Design the piece that joins a turntable's disc to its driven spindle.

Datum: the top face of the drive pulley, on which the piece stands; z is up, on the spindle's axis.

- Spindle: 19.98 mm in diameter, ending at z = 20.5 mm, with an M6 thread in its end. The clamping screw's washer is 25 x 1.5 mm and its head 6 mm high.
- Key: 6 mm wide, on +x, reaching 12.5 mm from the axis and up to z = 18 mm.
- Disc: 6 mm thick, underside at z = 24 mm, bore 40 mm. It has four countersunk M5 holes on a 31 mm radius at 45°, and a hole for a 4 mm dowel at x = 0, y = 31 mm.
- A fixed collar with a 40 mm bore surrounds the piece from z = 2 to 17 mm.
- A flat cap lies on the disc.
- Torque: 3.1 N m at most. The disc and its load weigh about 4.5 kg.
- 500 a year.

The disc must run true and always go back at the same angle. Bore, flange face and spigot are therefore turned together from 6061, and the key slot and holes follow.

The barrel is 36 mm across, which leaves 2 mm inside the fixed collar. Above it, an 80 x 6 mm flange carries the disc, with 9 mm of metal outside the screw circle. A 39.96 mm spigot centres the disc. It is 5 mm high, so it stays below the disc's top and the cap lies flat.

A 26 mm recess takes the washer and screw head. Its floor is at z = 21 mm, 0.5 mm above the spindle's end, so the screw's washer presses on the hub first. At an M6's usual 10 N m the thin washer yields over the 20 mm bore, at about 1.6 kN, and bends down onto the spindle's end. The hub keeps those 1.6 kN. On the barrel's foot, 17.5 mm in radius, they resist 28 N m of tilt; the disc and its load, 44 N, would have to sit 0.6 m off the axis to reach that. The head goes down with the washer and ends at about 28 mm, under the cap.

At 3.1 N m the key pushes with 310 N. Over about 15 x 2.5 mm that is 8 MPa, low for this alloy. The dowel sets the disc's angle; the M5 screws only clamp.

The model, in FreeCAD:

```python
"""Hub. The brief's datum, the pulley's top face, lies at z = 100 here."""

import math
import FreeCAD as App
import Part
from FreeCAD import Vector

DECK_Z = 130  # top of the disc
DISC_T = 6
SPINDLE_D = 20
HUB_D, HUB_FLANGE, HUB_SPIGOT, HUB_RECESS, HUB_SCREW_R = 36, (80, 6), (40, 5), (26, 121), 31
KEY_SIZE = (6, 28)
HUB_KEYWAY = 12.8
PULLEY_Z = 88
PULLEY_T = 12


def polar(r, angle):
    return r * math.cos(math.radians(angle)), r * math.sin(math.radians(angle))


def ring(r, count, first=0):
    return [polar(r, first + 360 * k / count) for k in range(count)]


def drill(places, z, d, depth):
    return [Part.makeCylinder(d / 2, depth, Vector(x, y, z - depth)) for x, y in places]


def turned(points):
    """A solid of revolution about z, from its half section (r, z)."""
    # drawn on the -x side, which keeps the seam clear of the keyway
    corners = [Vector(-r, 0, z) for r, z in points]
    face = Part.Face(Part.makePolygon(corners + corners[:1]))
    return face.revolve(Vector(0, 0, 0), Vector(0, 0, 1), 360)


DISC_Z = DECK_Z - DISC_T
PULLEY_TOP = PULLEY_Z + PULLEY_T
HUB_SCREWS = ring(HUB_SCREW_R, 4, 45)
HUB_DOWEL = [(0, HUB_SCREW_R)]


def bevelled(points, *places, size=0.5):
    """The half section with a lead-in chamfer at the corners of those numbers."""
    out = []
    for k, p in enumerate(points):
        if k in places:
            corner = Vector(p[0], p[1], 0)
            for q in (points[k - 1], points[(k + 1) % len(points)]):
                v = corner + (Vector(q[0], q[1], 0) - corner).normalize() * size
                out.append((round(v.x, 3), round(v.y, 3)))
        else:
            out.append(p)
    return out


def stepped(low, *steps):
    """The corners of a stepped round, from the height of its lower end and (diameter, height of its top) for each step."""
    starts = [low] + [top for _, top in steps]
    return [(d / 2, z) for (d, top), start in zip(steps, starts) for z in (start, top)]


HUB_TOP = DISC_Z + HUB_SPIGOT[1]
HUB_OUT = bevelled([(0, PULLEY_TOP), *stepped(PULLEY_TOP, (HUB_D, DISC_Z - HUB_FLANGE[1]), (HUB_FLANGE[0], DISC_Z), (HUB_SPIGOT[0] - 0.04, HUB_TOP)), (0, HUB_TOP)], 1, 3, 4, 6)
HUB_IN = bevelled([(30, PULLEY_TOP), *stepped(PULLEY_TOP, (SPINDLE_D, HUB_RECESS[1]), (HUB_RECESS[0], HUB_TOP)), (30, HUB_TOP)], 1, 4)[1:-1]


def bore(points):
    return turned([(0, points[0][1]), *points, (0, points[-1][1])])


def hub_keyway(z0, z1):
    return Part.makeBox(HUB_KEYWAY, KEY_SIZE[0], z1 - z0, Vector(0, -KEY_SIZE[0] / 2, z0))


hub = turned(HUB_OUT)
hub = hub.cut(bore(HUB_IN))
hub = hub.cut(hub_keyway(PULLEY_TOP, HUB_TOP))
for hole in drill(HUB_SCREWS, DISC_Z, 5, HUB_FLANGE[1]) + drill(HUB_DOWEL, DISC_Z, 4, HUB_FLANGE[1]):
    hub = hub.cut(hole)

result = hub
Part.show(result)
```
